A control box's lid is held shut by a cam lock in the front wall, whose hook swings over a catch under the lid; this is the catch, 200 a year. The lid's underside is 31.8 mm above the lock's axis, and measured back from the wall's outer face, the lock's 16 mm round body ends at 20 mm, the 2 mm thick hook turns between 20.5 and 22.5 mm, and the nut of a push button in the lid begins at 41.5 mm. The closed hook lies straight above the axis with an inner radius of 17.4 mm, and someone trying the locked lid may pull on the catch with 50 N.

The catch is a Z of 2 mm DC01, laser-cut 16 mm wide, folded twice and welded to the lid.

The toe points forward, with its upper face 15 mm above the lock's axis. Its corners are then √(15² + 8²) = 17.0 mm from the axis and pass 0.4 mm inside the hook, so the locked lid hardly rattles. The toe's underside stays 5 mm above the lock's body. It reaches 7 mm past the hook towards the wall, which allows for a lid that sits a little off.

The upper flange points back and is 14 mm long; it ends 1 mm before the button's nut.

A 50 N pull acts about 12 mm from the middle of the welded flange. On 10.7 mm³ that gives 56 MPa, well within soft sheet steel.

The model, in build123d:

```python
"""The catch under the lid.

The origin lies on the lid's underside, straight above the lock's axis and 26.5 mm behind the wall's outer face, at the front of the catch's upright web. Y points back, Z up.
"""

from build123d import *

BOX_T = 1.2  # the lid's sheet
HOOD_TOP = 745
BOX_H = 130
BOX_LEG_H = 50
BOX_Z = HOOD_TOP + BOX_LEG_H
LID_TOP = BOX_Z + BOX_H
LOCK_Z = 892
KEEPER_W = 16
KEEPER_T = 2
KEEPER_FLANGE = 14
KEEPER_TOE = 13
KEEPER_RISE = 15
KEEPER_H = LID_TOP - LOCK_Z - KEEPER_RISE


def folded(line, t, plane, start, end):
    """Sheet folded along a line of corners, with the metal on the line's left and an inner radius of one thickness."""
    points = [Vector(p) for p in line]
    ways = [(b - a).normalized() for a, b in zip(points, points[1:])]
    lefts = [Vector(-w.Y, w.X) for w in (ways[0], *ways, ways[-1])]
    backs = [p + (a + b) * (t / (1 + a.dot(b))) for p, a, b in zip(points, lefts, lefts[1:])]
    with BuildSketch(plane.offset(start)) as sketch:
        Polygon(*points, *reversed(backs), align=None)
        for front, back, before, after in zip(points[1:], backs[1:], ways, ways[1:]):
            outer, inner = (front, back) if before.cross(after).Z > 0 else (back, front)
            fillet(sketch.vertices().sort_by_distance(inner)[0], t)
            fillet(sketch.vertices().sort_by_distance(outer)[0], 2 * t)
    extrude(sketch.sketch, end - start, dir=plane.z_dir)


with BuildPart() as keeper:
    folded([(KEEPER_FLANGE, 0), (0, 0), (0, BOX_T - KEEPER_H), (-KEEPER_TOE, BOX_T - KEEPER_H)], KEEPER_T, Plane.YZ, -KEEPER_W / 2, KEEPER_W / 2)

result = keeper.part
```
